An air spring under a vibration isolation table needs a flexible seal between its fixed piston and the ring that floats round it, moving 5 mm up and down and 3 mm sideways, with dry air at up to 0.7 MPa above. Taking the two clamping seats as datum, level with each other at mid-travel, the piston is 70 mm across with a 44 mm hub and the ring has a 90 mm bore and a seat 102 mm wide, both with 2 mm edge radii and straight walls at least 15 mm down; the metal covers leave 0.9 mm above the seats, and 1.9 mm in grooves 3.2 mm wide next to the hub and next to the seat's outer wall. Rooms are at 5 to 40 °C, and 600 pieces are needed a year.

Friction would carry floor vibration into the table, so the seal rolls instead of sliding. It is NBR on fabric, compression moulded: the rubber holds the air and the fabric takes the fold's pull, 0.7 x 13/2 = 4.6 N per mm of width at full sway.

The fold is moulded in its mid-travel shape, a half round that fills the 10 mm gap and hangs 15 mm below the seats. Its walls are straight for 8 mm. Of these, 5 mm of travel rolls off 2.5 mm and full sway 2.4 mm more, which leaves about 3 mm.

Each edge ends in a bead 2.2 mm wide and 2.5 mm high. The covers squeeze it to 1.9 mm, by 24%, which seals it and anchors it behind the 0.9 mm slot. It fills about 5.1 of the groove's 6.1 mm², so it has room to bulge. Both edges stay clear of the screws, so the sheet has no screw holes to leak or tear.

The model, in build123d:

```python
"""Diaphragm. Rubber on fabric, which runs on into both beads; the fold hangs between piston and clamp ring, and the air presses from above."""

from build123d import *

PISTON_D, RING_BORE, ROLL_R = 70, 90, 2  # effective diameter 80
RUBBER_T, FOLD_DROP = 0.9, 10
BEAD_W = 2.2
BEAD_H = 2.5
BEAD_R = 1
BULGE = 1
HUB_D = 44
RIM_ROOM_D = 102


def half_section(points):
    """A turned piece's outline in radius and height; a corner may add fillet or chamfer, and its size."""
    with BuildSketch(Plane.XZ) as section:
        Polygon(*(corner[:2] for corner in points), align=None)
        for r, z, feature, size in (corner for corner in points if len(corner) > 2):
            feature(section.vertices().sort_by_distance((r, z, 0))[0], size)
    return section.sketch


def diaphragm_side(air):
    """One face of the diaphragm's section from its hole to its rim: the one toward the air, or the one on piston and ring."""
    t = RUBBER_T if air else 0
    inner, outer = PISTON_D / 2 + t, RING_BORE / 2 - t
    with BuildLine() as side:
        FilletPolyline((HUB_D / 2 + BULGE, t), (inner, t), (inner, -FOLD_DROP), radius=ROLL_R + t)
        TangentArc((inner, -FOLD_DROP), (outer, -FOLD_DROP), tangent=(0, -1))
        FilletPolyline((outer, -FOLD_DROP), (outer, t), (RIM_ROOM_D / 2 - BULGE, t), radius=ROLL_R + t)
    return side.edges()


sides, hole, rim = diaphragm_side(True) + diaphragm_side(False), HUB_D / 2 + BULGE, RIM_ROOM_D / 2 - BULGE
with BuildPart() as diaphragm:
    with BuildSketch(Plane.XZ):
        with BuildLine():
            add(sides)
            for r in (hole, rim):
                Line((r, 0), (r, RUBBER_T))
        make_face()
    revolve(axis=Axis.Z)
    for r in (hole, rim - BEAD_W):
        revolve(half_section([(r, RUBBER_T), (r + BEAD_W, RUBBER_T), (r + BEAD_W, BEAD_H, fillet, BEAD_R), (r, BEAD_H, fillet, BEAD_R)]), Axis.Z)

result = diaphragm.part
```
